- One per transformer, 500 a year: the outdoor insulator that takes the neutral's 20 mm stem through the steel cover of an oil-filled tank, in a 400 V system.
- Datum: the cover's top face. The cover is 6 mm thick, with a 45 mm hole.
- On the cover lie a hard ring, 43 to 53 mm across and 4 thick, and round it a rubber ring, 53 to 68 mm, squeezed from 5 to 4 mm.
- The top face, at 52, carries a hard ring, 38 to 46 mm across, and inside it the stem's rubber seal, 20 to 32 mm.
- Under the cover, an insulating cup with a 45 mm socket, open at −8 and with its floor at −23, must overlap this part.
- The stem's nut clamps everything with at most about 8 kN (estimate, to be tested).
- Rain and sun, −25 to 40 °C; oil up to 100 °C inside.

Rain must not bridge stem and cover, and two rubber rings must seal on this part for years. Glazed porcelain takes weather, hot oil and steady pressure. The waist under the shed is an undercut for a press, so the part is turned from a dried blank, then glazed and fired. Both sealing faces are ground, because the rubber is squeezed by only 1 mm.

The shed is 74 mm across, over a 54.5 mm waist and a 72 mm foot. It shelters the waist from falling rain.

The foot's flat face reaches 68 mm, the full width of the rubber. At the top, the hard ring bears on 386 mm²: 8,000 / 386 = 21 MPa, in compression, which porcelain bears well.

Fired porcelain strays by up to 3%, so the 41 mm spigot has 2 mm of play all round in the hole. It ends at −20: 12 mm inside the cup, 3 mm off its floor. The bore is 22 mm.

CAD program (FreeCAD, mm):

```python
"""Neutral porcelain."""

import math

import FreeCAD as App
import Part
from FreeCAD import Vector

SEAL_GAP = 4
SPIGOT_PLAY = 2  # all round a bushing in its hole: fired porcelain strays 3 %
SPIGOT_Z = -20
NEUTRAL = dict(stem=20, pitch=2.5, hole=45, r=37, neck=24, high=52, cap=20, nut=10, washer=3, top=128, foot=-80, seal=32, stop=53, collar=40)  # bushing 1/630
LV_FOOT_H = 14
LV_SHED_DROP = 18
LV_SHED_EDGE = 5
LV_NECK_H = 3


def outline(points):
    """A closed outline; a third number rounds that corner."""
    corners = [Vector(p[0], 0, p[1]) for p in points]
    edges = []
    starts, ends = [], []
    for i, corner in enumerate(corners):
        start = end = corner
        arc = None
        if len(points[i]) == 3:
            radius = points[i][2]
            back = (corners[i - 1] - corner).normalize()
            ahead = (corners[(i + 1) % len(corners)] - corner).normalize()
            half = back.getAngle(ahead) / 2
            start = corner + back * (radius / math.tan(half))
            end = corner + ahead * (radius / math.tan(half))
            middle = corner + (back + ahead).normalize() * (radius / math.sin(half) - radius)
            arc = Part.Arc(start, middle, end).toShape()
        if ends:
            edges.append(Part.LineSegment(ends[-1], start).toShape())
        if arc:
            edges.append(arc)
        starts.append(start)
        ends.append(end)
    edges.append(Part.LineSegment(ends[-1], starts[0]).toShape())
    return Part.Face(Part.Wire(edges))


def turned(points):
    """A body of revolution about z from its half section (r, z)."""
    return outline(points).revolve(Vector(0, 0, 0), Vector(0, 0, 1), 360)


size = NEUTRAL

r, neck, high, bore, spigot = size["r"], size["neck"], size["high"], size["stem"] / 2 + 1, size["hole"] / 2 - SPIGOT_PLAY
shed = high - LV_SHED_DROP

result = turned([(bore, SPIGOT_Z), (spigot, SPIGOT_Z, 2), (spigot, SEAL_GAP), (r - 1, SEAL_GAP, 2), (r - 1, LV_FOOT_H, 5), (neck + 2, shed, 2), (r, shed, 2),
                 (r, shed + LV_SHED_EDGE, 3), (neck - 1, high - LV_NECK_H, 2), (neck - 1, high, 1), (bore, high)])
Part.show(result)
```
